The free end of a paddy robot's mud screw needs a shaft end, 1,000 a year, fixed in a reamed 12 mm bore, 36 mm deep, in the end of an aluminium bar. Outward from the bar's end face it carries a circlip for a 12 mm shaft, whose inner side holds a spring at 7.5 mm; two 12 mm lip seals with their lips at 12 and 16 mm; and a blind plain bush for a 10 mm journal, with its mouth at 20 mm, its full bore from 22.5 mm and its bottom at 31 mm. It turns at up to 300 rpm in silty water, moves up to 1.5 mm in or 2 mm out as the screw changes length, and takes knocks of 220 N at the bush.

Silt under a seal's lip cuts a groove in soft steel, so I take 420 stainless, turned, hardened and ground.

A plug 12.03 mm across and 34 mm long presses into the bar, up to a collar of 14 x 1.5 mm that sets its depth. The 12 mm seal land runs to 18 mm from the bar's face. When the screw shrinks by 1.5 mm, the outer lip still has 0.5 mm of land. A cone then leads down to the 10 mm journal, and on assembly it opens the seals' lips without cutting them. The journal ends at 28.5 mm, 2.5 mm short of the bush's bottom, which is enough for growth.

Strength is no problem: a knock of 220 N about 25 mm from the bar gives 220 x 25 / 170 = 32 MPa. The circlip's groove is 11.5 mm across and 1.1 mm wide.

The model, in FreeCAD:

```python
"""Idle stub. z runs outward from the plug's inner end; the bar's end face is at z = 34."""

import FreeCAD as App
import Part
from FreeCAD import Vector

GASKET_T = 0.5  # metal gasket sheet, sold with a thin coat of foamed nitrile on each face; it takes the screws' full torque
FOAM_GAP = 2
TUB_L = 438
PLATE_T = 2
PLATE_Y = TUB_L / 2 + FOAM_GAP
PLATE_FACE = PLATE_Y + PLATE_T
LEG_Y = {-1: PLATE_FACE, 1: PLATE_FACE + GASKET_T}  # the drive legs lie on a gasket
BEARING_SEAT = 3.5
BUSH_Y, BEARING_Y = [LEG_Y[end] - GASKET_T - BEARING_SEAT for end in (-1, 1)]
STUB_Y, STUB_D, STUB_COLLAR = 165, 12, (14, 1.5)
IDLE_JOURNAL_D, IDLE_JOURNAL_L = 10, 8.5
SEAL_LEAD_L = 2.5  # DIN 3760: a cone of about 20 degrees opens the seals' lips; on this stub it runs down to the 10 mm journal, at 22 degrees
PLUG_PRESS = 0.03  # s6, in the spine's reamed end
GROOVES = {12: 11.5}
GROOVE_W = {12: 1.1}
SEGMENTS = 8
SEGMENT_L = 47
SPINE_L = 398
NOSE_L = 16
FLIGHTS_END = SEGMENTS * SEGMENT_L / 2
NOSE_END = FLIGHTS_END + NOSE_L
STACK_SPRING_L = 2.5  # takes up the segments' scatter and their growth in the sun


def turned(profile):
    """A body of revolution about z from its (radius, z) corners."""
    points = [Vector(r, 0, z) for r, z in profile]
    face = Part.Face(Part.makePolygon(points + points[:1]))
    return face.revolve(Vector(0, 0, 0), Vector(0, 0, 1), 360)


def ring(outer, inner, length, z=0):
    return turned([(inner / 2, z), (outer / 2, z), (outer / 2, z + length), (inner / 2, z + length)])


LAND_Y = BEARING_Y - SEAL_LEAD_L  # the seal lands end here


def stub_profile():
    """Radius and distance from the robot's middle, from the inner end outward: plug, collar, seal land, its cone, journal."""
    plug, land, idle = [d / 2 for d in (STUB_D + PLUG_PRESS, STUB_D, IDLE_JOURNAL_D)]
    collar, face = STUB_COLLAR[0] / 2, SPINE_L / 2
    profile = [(plug - 0.5, STUB_Y), (plug, STUB_Y + 1), (plug, face), (collar, face), (collar, face + STUB_COLLAR[1]), (land, face + STUB_COLLAR[1]), (land, LAND_Y)]
    return profile + [(idle, BEARING_Y), (idle, BUSH_Y + IDLE_JOURNAL_L - 0.5), (idle - 0.5, BUSH_Y + IDLE_JOURNAL_L)]


profile = [(r, y - STUB_Y) for r, y in stub_profile()]
stub = turned([(0, 0), *profile, (0, profile[-1][1])])
stub = stub.cut(ring(STUB_D + 1, GROOVES[STUB_D], GROOVE_W[STUB_D], NOSE_END + STACK_SPRING_L - STUB_Y))

result = stub
Part.show(result)
```
